A mast of 40 mm steel tube stands behind a leg of a cutting table and carries a torch lead on a long arm. This plate joins it to the leg at bed height; a second mount 525 mm lower steadies it. 20 a year.

- Leg: 3 mm sheet with a 4 mm angle behind it and 6.6 mm holes at 32 and 101 mm from the leg's corner. The next bolt head is at 170 mm, on the same level.
- The mast's axis is upright, midway between the two holes, and its side touches the plate.
- One person must be able to hang the mast on the leg before any nut is on.
- Loads: up to 520 N level, into the leg; and, when the lead is tugged sideways, 400 N level with 123 N m about the mast's axis, all taken here.

The sideways tug decides the thickness. Two screws 69 mm apart answer 123 N m with 1.8 kN each, and each half of the plate bends with 61.5 N m at the mast. At 80 mm high and 6 mm thick the section has 480 mm³, which gives 128 MPa; the 400 N adds 14 at most. A 4 mm plate would reach 288, above the 235 MPa yield of S235.

The plate is laser-cut, 99 x 80 mm with rounded corners, and welded to the mast. It extends 15 mm beyond each hole and so ends well short of the next bolt head.

Both holes are tapped M6 instead of drilled clear. Screws driven in from behind stand out of the front as studs. They enter the leg's holes and carry the mast while its nuts are put on from inside.

CAD program (CadQuery, mm):

```python
"""Upper boom plate."""

import cadquery as cq

FLAT = 6
BED_BOLTS = (32, 101, 170)
BOOM_STUDS, BOOM_PLATE_H, BOOM_PLATE_EDGE = BED_BOLTS[:2], 80, 15

bolts = BOOM_STUDS

plate = (
    cq.Workplane("XZ")
    .moveTo(sum(bolts) / 2, BOOM_PLATE_H / 2 - BOOM_PLATE_EDGE)
    .rect(bolts[1] - bolts[0] + 2 * BOOM_PLATE_EDGE, BOOM_PLATE_H)
    .extrude(-FLAT)
    .edges("|Y")
    .fillet(4)
    .pushPoints([(x, 0) for x in bolts])
    .hole(6)
)

result = plate
```
